- Turns a hand's movement into the sliding and turning of a ceramic disc in a shower valve. Heights count from its pivot axis, x; y points the way the disc slides to open.
- Pivot: 4 mm pin, 22 mm long.
- Holder around it: slot 10.2 mm wide at the pivot and 10.4 mm at its top, 6.5 mm up. The slot's ends stop the tilt at 0 and 25°, with 2 mm corner radii at the open end, on -y.
- Disc carrier below: socket 6 mm wide and 5.15 mm long, from 9.5 mm down to its floor at 14.5 mm. It must move 5 mm in 25° of tilt.
- Handle: socket for a 10 mm square stem, reaching 30 mm up.
- Gripping clip on the -y face: 1 mm thick, with ribs standing 0.7 mm out of its front, 8.2 mm wide, from 10.5 to 25 mm. Its window is 4.5 mm wide, from 14.5 to 23 mm. It must snap on and sit nearly flush.
- 5 N m in tilt or twist. 50,000 a year.

Two lengths are settled at once: 30 mm up to the handle, and an arm of 11.8 mm, since 11.8 x sin 25° = 5 mm. The arm ends in a 5 mm round tip that rolls in the carrier's socket as it tilts.

The stem is 10 mm square. Its front face is cut back 1.6 mm for the clip. A ramped lug stands there with a barb at each end; the clip hooks on one and is pressed over the other.

That recess is the weakest part of the stem. With 8.4 mm of depth left and the core taken out, the full 5 N m bends it to about 44 MPa, which PA6-GF30 stands.

The thick stem would sink in moulding, so it is cored from its end with a hole of 4 to 4.6 mm. This leaves a closed section, which resists twisting far better than a side opened by pockets.

Below the clip the front edges are chamfered to clear the rounded corners of the holder's slot. The pin hole is 4.05 mm, in a 9 mm hub.

The model, in FreeCAD:

```python
"""Lever. Its origin is the pivot."""

import FreeCAD as App
import Part
from FreeCAD import Vector
from math import atan, cos, radians, tan

DRAFT = 0.6
STEM, STEM_TOP = 10, 114.5
CLIP_TOP = 109.5
LUG_W, LUG_Z, LUG_CREASE_Z, LUG_TOP = 4.4, 99, 102.5, 107.5
CLIP_Z, CLIP_T, CLIP_SEAT_Y, CLIP_ROOM, STEM_CORE_Y, STEM_R = 95, 1, -3.4, 0.4, 0.6, 2
HOLDER_TOP = 91
PIVOT_Z = 84.5
PIN_HOLE = 4.05
ARM = 11.8
ARM_W = 5
TIP_D = 5
HUB_R = 4.5
STEM_CORE = [(0, 3.5), (1.2, 3.8), (2, 5), (2.3, STEM_TOP - PIVOT_Z), (0, STEM_TOP - PIVOT_Z)]

h, top, stop = STEM / 2, STEM_TOP - PIVOT_Z, HOLDER_TOP - PIVOT_Z
low, high, lug, crease, lug_top = (z - PIVOT_Z for z in (CLIP_Z - CLIP_ROOM, CLIP_TOP + CLIP_ROOM, LUG_Z, LUG_CREASE_Z, LUG_TOP))
face = CLIP_SEAT_Y - CLIP_T - 0.1
inset = h * tan(radians(DRAFT))
X = Vector(1, 0, 0)


def closed(points):
    return Part.makePolygon(points + points[:1])


def yz(x, points):
    return [Vector(x, y, z) for y, z in points]


def plate(points, width):
    """Outline in y and z, extruded to a width centred on x = 0."""
    return Part.Face(closed(yz(-width / 2, points))).extrude(X * width)


# half of the stem; its flanks run on a little way into the hub
root = 0.39
root_y = HUB_R - root * (h - HUB_R) / stop
lean = atan((h - HUB_R) / stop)
end_y = root_y + inset * (tan(lean) - 1 / cos(lean))
end_stop = stop + inset * tan(lean / 2)
w = h - inset
base = yz(0, [(root_y, -root), (h, stop), (h, top), (-h, top), (-h, stop), (-root_y, -root)])
end = yz(h, [
    (end_y, inset - root), (w, end_stop), (w, top - inset),
    (-w, top - inset), (-w, end_stop), (-end_y, inset - root),
])
outlines = [base, end]
for i in range(len(base)):
    outlines.append([base[i - 1], base[i], end[i], end[i - 1]])
stem = Part.makeSolid(Part.makeShell([Part.Face(closed(points)) for points in outlines]))
hub = Part.makeCone(HUB_R, HUB_R - inset, h, Vector(0, 0, 0), X)

# seat of the clip, widening with the draft
seat_w = 2 * (h + CLIP_SEAT_Y)
sections = []
for x, grow in ((0, 0), (h, inset)):
    front, back = -h - seat_w / 2 - grow, -h + seat_w / 2 + grow
    bottom, upper = low - grow, high + grow
    sections.append(closed(yz(x, [(front, bottom), (back, bottom), (back, upper), (front, upper)])))
seat = Part.makeLoft(sections, True, True)
half = stem.fuse(hub).removeSplitter().cut(seat)
side = max(half.Faces, key=lambda f: f.CenterOfMass.x)
half = half.makeChamfer(0.5, [max(side.Edges, key=lambda e: e.CenterOfMass.z)])

# below the clip, the front edges clear the corners of the holder's slot
r = STEM_R - 0.4
corner = closed([Vector(h + r, -h, -h), Vector(h, r - h, -h), Vector(h - r, -h, -h), Vector(h, -h - r, -h)])
half = half.cut(Part.Face(corner).extrude(Vector(0, 0, low + h)))

# arm and tip
arm = plate(
    [(-1.6, -ARM), (1.6, -ARM), (1.6, 2.6 - ARM), (3, -2.5), (-3, -2.5), (-1.6, 2.6 - ARM)],
    ARM_W,
)
tip = Part.makeCylinder(TIP_D / 2, ARM_W, Vector(-ARM_W / 2, 0, -ARM), X)

# ramped lug with a barb at each end; the clip is hooked on one and pressed over the other
barbs = plate(
    [
        (CLIP_SEAT_Y + 0.5, lug), (CLIP_SEAT_Y + 0.5, lug_top), (face, lug_top), (face, lug_top + 0.35),
        (face - 0.35, lug_top - 0.1), (-h, crease), (face - 0.4, lug + 0.1), (face, lug - 0.35), (face, lug),
    ],
    LUG_W,
)
lever = half.fuse(half.mirror(Vector(0, 0, 0), X))
lever = lever.multiFuse([arm, tip, barbs]).removeSplitter()

# cored from its end, the stem stays a closed section in torsion
core = Part.Face(closed([Vector(x, STEM_CORE_Y, z) for x, z in STEM_CORE]))
core = core.revolve(Vector(0, STEM_CORE_Y, 0), Vector(0, 0, 1), 360)
pin_hole = Part.makeCylinder(PIN_HOLE / 2, STEM, Vector(-h, 0, 0), X)

result = lever.cut(core).cut(pin_hole)
Part.show(result)
```
